Design the band that shuts the open side of a collar round a drone's arm. It swings clear by 112° when the arm is to fold.

Datum: the arm's axis; first number toward the open side, second up.

- Arm sleeve: 56 mm diameter. A rubber strip, 3 mm thick and 20 mm wide, is glued into the band and squeezed by 0.5 mm.
- Hinge: 5 mm pin at (8.5, -35.5), in a collar slot 8.4 mm wide.
- Closing: a 10 mm cross barrel at (30, 34) takes an M5 eye bolt, which runs to a lever near (-5, 46). Its 8 mm lock nut, on the outside, is set with a socket spanner.
- The collar is 24 mm long; its jaws end at 15. With the arm out, the shut band must stop there.

At full thrust the arm pushes outward with 1.1 kN. Exposed to spray and washing. Four per craft, 1,200 a year.

The push acts 35.5 mm above the hinge pin and the eye bolt pulls 73 mm from it, so the bolt carries 1.1 × 35.5 / 73 = 0.53 kN. The band is milled from 7075 plate, from both sides and then through the slot.

It is as wide as the collar, 24 mm. The bore is 61 mm: the sleeve's 56 plus twice the squeezed rubber's 2.5. That leaves 7.5 mm of metal beside the arm.

A 14 mm slot at the top passes the bolt and the spanner, and leaves two 5 mm cheeks for the barrel. Below, the band narrows to an 8 mm tongue that enters the collar's slot and turns on the pin with 0.1 mm of play.

The cheeks have a flat at 16.5 mm. It clears the jaws by 1.5 mm with the arm in, and lands on them when the arm is out.

The band's outer face is plain. Nothing has to fit into it, and a blind hole there would hold spray where the band bends most, and take one more clamping.

The model, in FreeCAD:

```python
"""Latch band."""

import FreeCAD as App
import Part
from FreeCAD import Vector
from math import sin, tan

SLEEVE_D = 56
COLLAR_L = 24
LATCH_PIN_D = 5
LATCH_PLAY = 0.1
TONGUE_T = 8
BAND_PIVOT = (8.5, -35.5)
BAND_EYE = (30, 34)
BAND_SLOT = 14
BAND_SLOT_Z = 22
BAND_STOP_V = 16.5
BARREL_D = 10
BAND_SQUEEZE = 0.5
LINER_T = 3


def drill(part, at, d, depth, sink):
    """Cuts a countersunk through hole along -X from the part."""
    along = Vector(-1, 0, 0)
    hole = Part.makeCylinder(d / 2, depth + 1, at, along)
    countersink = Part.makeCone(sink / 2, d / 2, (sink - d) / 2, at, along)
    return part.cut(hole).cut(countersink)


def outline(corners, x):
    """A face across X through corners (y, z) or (y, z, radius)."""
    spots = [Vector(x, c[0], c[1]) for c in corners]
    ends, arcs = [], []
    for i, (here, corner) in enumerate(zip(spots, corners)):
        if len(corner) < 3:
            ends.append((here, here))
            arcs.append(None)
            continue
        radius = corner[2]
        a = (spots[i - 1] - here).normalize()
        b = (spots[(i + 1) % len(spots)] - here).normalize()
        half = a.getAngle(b) / 2
        start = here + a * (radius / tan(half))
        end = here + b * (radius / tan(half))
        middle = here + (a + b).normalize() * (radius / sin(half) - radius)
        ends.append((start, end))
        arcs.append(Part.Arc(start, middle, end).toShape())
    edges = []
    for i, arc in enumerate(arcs):
        edges.append(Part.LineSegment(ends[i - 1][1], ends[i][0]).toShape())
        if arc:
            edges.append(arc)
    return Part.Face(Part.Wire(edges))


def pad(corners, width):
    """Extrudes an outline to that width, centred on the YZ plane."""
    return outline(corners, -width / 2).extrude(Vector(width, 0, 0))


BAND_BORE = SLEEVE_D + 2 * (LINER_T - BAND_SQUEEZE)


def make_latch_band():
    """Its cheeks stop on the collar's jaws when the arm is out, which keeps the shut latch locked."""
    band = pad([(17, -28), (23, -34), (38, -17, 6), (38, 42, 7), (BAND_STOP_V, 42, 5), (BAND_STOP_V, 24)], COLLAR_L)
    tongue = pad([(2, -29, 6), (2, -42, 6), (15, -42, 8), (23, -34), (23, -24), (17, -24), (17, -29, 4)], TONGUE_T)
    part = band.fuse(tongue).removeSplitter()
    part = part.cut(Part.makeCylinder(BAND_BORE / 2, COLLAR_L, Vector(-COLLAR_L / 2, 0, 0), Vector(1, 0, 0)))
    part = part.cut(Part.makeBox(BAND_SLOT, 35, 45 - BAND_SLOT_Z, Vector(-BAND_SLOT / 2, 10, BAND_SLOT_Z)))
    part = drill(part, Vector(COLLAR_L / 2, *BAND_EYE), BARREL_D, COLLAR_L, BARREL_D + 0.8)
    part = drill(part, Vector(TONGUE_T / 2, *BAND_PIVOT), LATCH_PIN_D + LATCH_PLAY, TONGUE_T, LATCH_PIN_D + 0.8)
    return part.removeSplitter()


result = make_latch_band()
Part.show(result)
```
